Warm air leaves the electronics bay of a hospital robot through an opening in each side wall. This piece covers the opening. It is in plain view and wiped daily with disinfectant.

- Opening: 20 mm high, 301 mm wide at the top and 263 mm at the bottom, with 5 mm corners, in a flat plastic wall.
- The wall offers at least 7 mm of flat surface all round. No holes may be made in it.
- Let air through, but keep out fingers and pens.
- No sharp edges toward the hand, and no more than 3 mm proud of the wall.
- No load but a wiping hand.
- 600 a year.

With no holes allowed in the wall, the grille is taped on, so it has to be flat and light and needs a margin for the tape. It is to be laser-cut from 1.21 mm 5052-H32, chamfered on its outer face and powder-coated. Plain laser-cut edges are square, which would miss the need for no sharp edges toward the hand, so the outer face has a chamfer of 0.3 mm round the outline and round every slot. Below it the slots keep their width of 2 mm, and the bars between the rows their 4 mm.

The outline follows the opening: 34 mm high, 336 mm wide at the top and 270 mm at the bottom. That laps the wall by at least 7 mm all round.

Fifteen slots of 44 x 2 mm, in three rows of five, let the air out. Two millimetres stops fingers and pens. The slots give about 1,300 mm² of free area and all lie inside the opening, so none is blocked by wall or tape. Bars of 4 mm between the rows keep the thin sheet stiff under a cloth.

The model, in CadQuery:

```python
"""Vent grille."""

import cadquery as cq

FOIL = 1.21
EDGE_BREAK = 0.3  # on cut edges that a hand meets
VENT_TOP = 336
VENT_BOTTOM = 270
VENT_H = 34
VENT_SLOT, VENT_SLOTS = (44, 2), (50, 6, 5, 3)

top, bottom, high = VENT_TOP / 2, VENT_BOTTOM / 2, VENT_H / 2
outline = (
    cq.Sketch()
    .polygon([(-bottom, -high), (bottom, -high), (top, high), (-top, high), (-bottom, -high)])
    .vertices()
    .fillet(1.5)
)

slots = cq.Workplane("XY").rarray(*VENT_SLOTS).slot2D(*VENT_SLOT).extrude(FOIL)

grille = (
    cq.Workplane("XY")
    .placeSketch(outline)
    .extrude(FOIL)
    .cut(slots)
    .faces(">Z")
    .edges()
    .chamfer(EDGE_BREAK)  # the outer face: outline and slots
)

result = grille
```
